Water must reach the whole length of a scrubbing roller, 80 mm across and 300 long, inside its steel hood.

Datum: the roller's axis at the middle of its length, y along it, x forward, z up.
- The feeder's axis is at x = 35, z = 35. The hood's inner faces are at x = 43 and z = 43.
- Two stainless end plates carry it, at y = −157 to −153 and y = 149 to 153, with 6.2 mm holes. It is welded to both.
- A removable plate lies outside the second one, up to y = 157, with a 10 mm hole round the feeder.
- At the −y end a hose of 6 mm bore is pushed on. At the +y end a rubber cap grips 9 mm of length and must come off for flushing.
- Flow 50 to 200 ml/min, with detergent.
- 200 a year.

Plates and welds are stainless, so the feeder is too: 6 × 1 mm tube, which fits the holes and takes the hose directly. It is sawn to 334 mm and needs no machining but its jets. It stands out 13 mm beyond the first plate for the hose and 11 mm beyond the second, enough for the cap's 9 mm grip. The hose end has no barb, and a 6 mm bore has no squeeze on a 6 mm tube, so a stainless ear clip, 7 mm wide and sized to the hose's outside, holds and seals it on those 13 mm. The clip is slipped over the hose first and pinched midway along them, 3 mm short of the tube's end.

Eight 1 mm holes, 36 mm apart from y = −126 to 126, serve the 300 mm roller. Together they open 6.3 mm², half of the 12.6 mm² bore, so the water reaches the far holes instead of leaving by the first. How even the lowest flow is remains to be tested.

The holes go through one wall only and point straight down. At x = 35 the bristles lie about 13 mm under the tube, so the drops land on the roller and not on the hood. They are drilled in a jig, which keeps them in one line.

CAD program (CadQuery, mm):

```python
"""Drip tube, standing on its hose end: z runs along the brief's y, from y = -170, and the program's own -y points down.

ROLLER_Y and DRIP_Y are measured from the machine's middle, 4 mm nearer the hose end than the roller's.
"""

import cadquery as cq

ROLLER_Y = 4
DRIP_D = 6
DRIP_WALL = 1
DRIP_Y = -166  # 13 mm outside the first plate, for the hose and its 7 mm ear clip
DRIP_L = 334
DRIP_JET = 1
DRIP_HOLES = [ROLLER_Y + 36 * (k - 3.5) - DRIP_Y for k in range(8)]


def tube(d, inside, length):
    return cq.Workplane("XY").circle(d / 2).circle(inside / 2).extrude(length)


jets = (
    cq.Workplane("XZ")
    .pushPoints([(0, z) for z in DRIP_HOLES])
    .circle(DRIP_JET / 2)
    .extrude(DRIP_D)
)
drip = tube(DRIP_D, DRIP_D - 2 * DRIP_WALL, DRIP_L).cut(jets)

result = drip
```
